This part is the body of a folding feeler gauge. It covers the closed blades and carries their pivot. Datum: the pivot axis, with x along the closed blades.

- Blades: a stack 8.33 mm thick. Heels are 6.35 mm in radius about the pivot and 12.7 mm wide to x = 13.4. The width drops to 11.3 mm at x = 14.1 and tapers to 6.35 mm at x = 69; tips end at x = 69.85.
- Blades swing out at one long side, through at least 180 degrees. A thumb pushes their edges from the other side, near the pivot. Closed blades need a stop.
- Pivot pin: 5.85 mm diameter with two flats 4.85 mm apart, for 10.1 mm under a 9 mm head. The body must stop it turning, against the 0.4 N m that seats a retaining screw in its end.
- A nut with a 9 mm bearing face clamps the stack through the body with up to 280 N. Slackened, the stack needs 0.1 mm of play or more.
- Room: 90 x 18 mm.
- Pocket use, oil and damp hands.
- 20,000 a year.

The body has to be stiff along the blades but springy at the pivot. A channel of 0.9 mm S355 does both: a spine joins two cheeks 8.6 mm apart, giving 0.27 mm of play.

The spine starts 21.4 mm from the pivot, so the cheek ends bend freely. Each closes by 0.134 mm over 15.5 mm: 3 x 206,000 x 0.9 x 0.134 / 15.5² = 310 MPa, below the 355 MPa yield. The same opening, with a curved cutaway, lets the thumb reach the blades. The cutaway stays 5.86 mm from the axis, outside the nut's 4.5 mm bearing radius.

The rear hole is 6 mm with flats 5 mm apart, which key the pin. The front hole is a plain 6.2 mm, to allow for scatter in the folds. The cheeks run to x = 72, past the tips, and the spine with its bends stops the blades.

At 20,000 a year a progressive die pays. Inside bend radii are 1.4 mm, and nickel plating resists damp.

The model, in OpenSCAD:

```openscad
// Holder.

$fn = 96;

INCH = 25.4;
HEEL_W = INCH / 2; // the heel ends in a half round
PIVOT_HOLE = 6;
SHEET = 0.9;
BEND_R = 1.4;
GAP = 8.6; // between the cheeks, unloaded
OPEN_Y = -6.5; // the open edge
SPINE_Y = 7.1; // the inside of the spine
EYE_R = 7.3;
END_X = 72;
END_R = 8.8;
CUTAWAY_X = 11.5;
CUTAWAY_Y = 13;
CUTAWAY_R = 11.5;
CHEEK_CORNER_R = 0.8;
FRONT_HOLE = 6.2; // with play for the scatter of the bends
KEY_FLATS = 5; // the rear hole is the leaves' hole with two flats, which keep the post from turning
BEND_Y = SPINE_Y - BEND_R;
END_Y = (OPEN_Y + SPINE_Y + SHEET) / 2;
SPINE_FROM = CUTAWAY_X + sqrt(pow(CUTAWAY_R, 2) - pow(CUTAWAY_Y - SPINE_Y, 2));
SPINE_TO = END_X - END_R + sqrt(pow(END_R, 2) - pow(SPINE_Y - END_Y, 2));
eps = 0.01;

// The cheek with sharp corners, running on past the inside of the spine.
module cheek_blank() {
    height = SPINE_Y + SHEET - OPEN_Y;
    difference() {
        intersection() {
            union() {
                circle(EYE_R);
                translate([0, OPEN_Y]) square([END_X - END_R, height]);
                translate([END_X - END_R, END_Y]) circle(END_R);
            }
            translate([-EYE_R, OPEN_Y]) square([EYE_R + END_X, height]);
        }
        translate([CUTAWAY_X, CUTAWAY_Y]) circle(CUTAWAY_R);
        // the eye stays flat, short of the bend
        translate([-EYE_R, BEND_Y]) square([EYE_R + CUTAWAY_X, CUTAWAY_R]);
    }
}

// The holder seen along the pivot: eye, finger cutaway, arched end and square-ended spine.
module holder_side() {
    linear_extrude(2 * (GAP + SHEET + eps), center = true) {
        difference() {
            offset(r = CHEEK_CORNER_R) offset(delta = -CHEEK_CORNER_R) cheek_blank();
            translate([0, SPINE_Y]) square([END_X, 2 * SHEET]);
        }
        // the spine's ends are square
        translate([SPINE_FROM, SPINE_Y - eps])
            square([SPINE_TO - SPINE_FROM, SHEET + 2 * eps]);
    }
}

// Section of a bar along X, drawn with Y to the right and Z up.
module rounded_bar(top_y, height, radius) {
    translate([top_y - HEEL_W, GAP / 2])
        offset(r = radius)
            square([2 * (HEEL_W - radius), height - 2 * radius], center = true);
}

module double_d(diameter, flats, depth) {
    linear_extrude(depth)
        intersection() {
            circle(d = diameter);
            square([2 * diameter, flats], center = true);
        }
}

module holder() {
    difference() {
        intersection() {
            rotate([90, 0, 90])
                linear_extrude(4 * END_X, center = true)
                    difference() {
                        rounded_bar(SPINE_Y + SHEET, GAP + 2 * SHEET, BEND_R + SHEET);
                        rounded_bar(SPINE_Y, GAP, BEND_R);
                    }
            holder_side();
        }
        translate([0, 0, GAP - eps]) cylinder(d = FRONT_HOLE, h = SHEET + 2 * eps);
        translate([0, 0, -SHEET - eps]) double_d(PIVOT_HOLE, KEY_FLATS, SHEET + 2 * eps);
    }
}

holder();
```
